A rail cart's two long beams are boxes, each with two upright 20 mm webs 230 mm apart inside. This part stands across the inside of the box, between the deck's underside and the bottom flange 405 mm below it, and keeps the box square where a bracket outside one web lines up with a cross beam outside the other. At worst the bracket carries 20 kN at 195 mm from its web, and that moment has to pass through to the cross beam. Weld beads with legs of up to 10 mm may run along all four inside corners of the box. We need 280 a year, for indoor use under paint.

The moment is 20 kN x 0.195 m = 3.9 kN m. It crosses the plate as bending in the plate's own plane. Any share that the cross beam does not take goes into the two webs as a vertical couple, and across a box 230 wide that is a shear of 17 kN at most. So the part is a full plate rather than a frame or a pair of struts. It fills the 230 x 405 opening, and its upright edges are its weld lines.

All four corners are cut back 20 mm at 45 degrees, which clears the beads in the box's corners. The shortest upright edge is then 365 mm. On 12 mm plate the bending stress there is 6 x 3,900,000 / (12 x 365 x 365) = 15 MPa, and the shear is at most 17,000 / (365 x 12) = 4 MPa. Strength would allow thinner plate; 12 mm takes ordinary fillets beside 20 mm webs.

In S235 it is one cut outline, with no bends, holes or machining, and it fits either way round.

CAD program (FreeCAD, mm):

```python
"""Diaphragm."""

import FreeCAD as App
import Part
from FreeCAD import Vector

RAIL_H = 107
RAIL_PAD_T = 13
RAIL_TOP = RAIL_PAD_T + RAIL_H
FRAME_Z = RAIL_TOP + 50
DECK_Z = RAIL_TOP + 475
HOUSING_A = 125  # a: outward along the axle from the rail's middle
WEB_T = 20
BEAM_FLANGE_T = 20
RIB_T = 12
BEAM_INSIDE = 2 * HOUSING_A - WEB_T
SNIPE = 20  # corner cut that clears a fillet weld

x = BEAM_INSIDE / 2
y0 = FRAME_Z + BEAM_FLANGE_T
y1 = DECK_Z

outline = Part.makePolygon([
    Vector(-x + SNIPE, y0, 0),
    Vector(x - SNIPE, y0, 0),
    Vector(x, y0 + SNIPE, 0),
    Vector(x, y1 - SNIPE, 0),
    Vector(x - SNIPE, y1, 0),
    Vector(-x + SNIPE, y1, 0),
    Vector(-x, y1 - SNIPE, 0),
    Vector(-x, y0 + SNIPE, 0),
    Vector(-x + SNIPE, y0, 0),
])
plate = Part.Face(outline).extrude(Vector(0, 0, RIB_T))

result = plate
Part.show(result)
```
